We need the hand crank that raises a drill's table.

Datum: the shaft's axis, and the end of the boss from which the shaft comes out. The shaft is 9.95 mm thick, stands out 25 mm, and has a flat 4 mm from its axis over the last 21 mm. At the other end a turning grip runs on a pin with an M6 thread, parallel to the shaft; the grip needs a flat face to run against.

The table's corner, when tilted, comes 31 mm out past the datum face, and the crank sweeps past it. With the table at its lowest, the shaft is 94 mm above the machine's base. Winding takes about 1 N m; a sticking lift may draw 50 N from the hand. Shop air, oily hands, 10,000 a year.

At a radius of 70 mm, 1 N m needs only about 14 N. The eye's edge then reaches 79.5 mm, which clears the base by about 15 mm.

The awkward neighbour is the table's corner, 31 mm out. A straight arm would hit it, so the arm sweeps outward and the eye begins 37 mm from the datum face, 6 mm clear. That curve, with a thick boss at each end, suits a sand casting in grey iron, parted along the arm's middle with draft to both sides.

The hub is 22 mm across and 25 mm long, as long as the shaft. An M6 screw through its side presses on the flat, 13 mm from the datum. The eye is 13 mm thick and tapped M6. A 6.6 mm relief at its mouth takes the run-out of the pin's thread, so that the pin's shoulder can seat. Only the two running faces and the holes are machined.

CAD program (FreeCAD, mm):

```python
"""Crank."""

import math

import FreeCAD as App
import Part
from FreeCAD import Vector

X, Y, Z = Vector(1, 0, 0), Vector(0, 1, 0), Vector(0, 0, 1)
DRAFT = 2
CAST_R = 2.5
STOCK = 2
CLEAR = {3: 3.4, 4: 4.5, 5: 5.5, 6: 6.6, 8: 9, 10: 11, 12: 12.5}
WORM_SHAFT = 10
CRANK_R = 70
CRANK_HUB = (22, 25)
CRANK_EYE = (37, 50)
CRANK_EYE_D = 19
CRANK_ARM_W = 14
CRANK_SCREW = 13
CRANK_ARM = [(5, 8, 18), (35, 33.5, 41.5), (66, 40, 47)]  # from the hub's axis: back and front of the arm
CRANK_WEB, CRANK_WEB_ANGLE, CRANK_CROWN, CRANK_EDGE = 15, 25, 0.4, 1
CRANK_RELIEF = (CLEAR[6], 2.5)


def polar(r, angle, z=0):
    return Vector(r * math.cos(math.radians(angle)), r * math.sin(math.radians(angle)), z)


def polygon(points):
    return Part.makePolygon(points + points[:1])


def turned(profile):
    """Revolves (radius, z) points about z."""
    half = Part.Face(polygon([Vector(r, 0, z) for r, z in profile]))
    return half.revolve(Vector(0, 0, 0), Z, 360)


def drill(start, way, d, depth):
    return Part.makeCylinder(d / 2, depth, Vector(*start), way)


def drafted(outline, depth):
    """An outline on y = 0, extruded toward -y with draft."""
    inset = depth * math.tan(math.radians(DRAFT))
    end = Part.Face(outline).makeOffset2D(-inset, 2).Wires[0]
    return Part.makeLoft([outline, end.translated(Vector(0, -depth, 0))], True, True)


def crank_casting():
    """The hub lies along z, the swept arm toward -x; parted on y = 0. Stock lies on the faces that run."""
    (hub_d, hub_l), (inner, outer) = CRANK_HUB, CRANK_EYE
    back = [Vector(-out, 0, z) for out, z, _ in CRANK_ARM]
    front = [Vector(-out, 0, z) for out, _, z in reversed(CRANK_ARM)]
    outline = Part.Wire([
        Part.Arc(*back).toShape(),
        Part.makeLine(back[-1], front[0]),
        Part.Arc(*front).toShape(),
        Part.makeLine(front[-1], back[0]),
    ])
    arm = drafted(outline, CRANK_ARM_W / 2)
    side = [e for e in arm.Edges if abs(e.CenterOfMass.y + CRANK_ARM_W / 2) < 0.01]
    arm = arm.makeFillet(CAST_R, sorted(side, key=lambda e: e.Length)[-2:])

    # the web that leads the hub into the arm
    face, flank = hub_l - CRANK_EDGE, polar(hub_d / 2 - CRANK_CROWN, -90 - CRANK_WEB_ANGLE)
    waist = flank.y + (CRANK_WEB + flank.x) * math.tan(math.radians(CRANK_WEB_ANGLE))
    web = drafted(polygon([
        Vector(0, 0, CRANK_ARM[0][1]),
        Vector(0, 0, face),
        Vector(-CRANK_WEB, 0, face),
        Vector(-CRANK_WEB, 0, face - CAST_R),
    ]), hub_d / 2)
    plan = Part.Face(polygon([
        Vector(-CRANK_WEB, 0, 0),
        Vector(-CRANK_WEB, waist, 0),
        flank,
        Vector(0, 0, 0),
    ]))
    web = web.common(plan.extrude(Z * hub_l))

    half = arm.fuse(web).removeSplitter()
    casting = half.fuse(half.mirror(Vector(0, 0, 0), Y)).removeSplitter()
    for x, d, foot, top in ((0, hub_d, -STOCK, hub_l), (-CRANK_R, CRANK_EYE_D, inner, outer + STOCK)):
        low, high, r, edge = foot + CRANK_CROWN, top - CRANK_CROWN, d / 2, CRANK_EDGE
        eye = turned([(0, foot), (r - edge, low), (r, low + edge), (r, high - edge), (r - edge, high), (0, top)])
        casting = casting.fuse(eye.translated(Vector(x, 0, 0))).removeSplitter()
    return casting


hub_d, (inner, outer) = CRANK_HUB[0], CRANK_EYE
crank = crank_casting()
for tool in (
    drill((0, 0, 0), -Z, hub_d + 1, STOCK),
    drill((-CRANK_R, 0, outer), Z, CRANK_EYE_D + 1, STOCK),
    drill((0, 0, 0), Z, WORM_SHAFT, inner),
    drill((-CRANK_R, 0, inner), Z, 6, outer - inner),
    drill((-CRANK_R, 0, outer), -Z, *CRANK_RELIEF),
    drill((0, 0, CRANK_SCREW), X, 6, hub_d),
):
    crank = crank.cut(tool)

result = crank.removeSplitter()
Part.show(result)
```
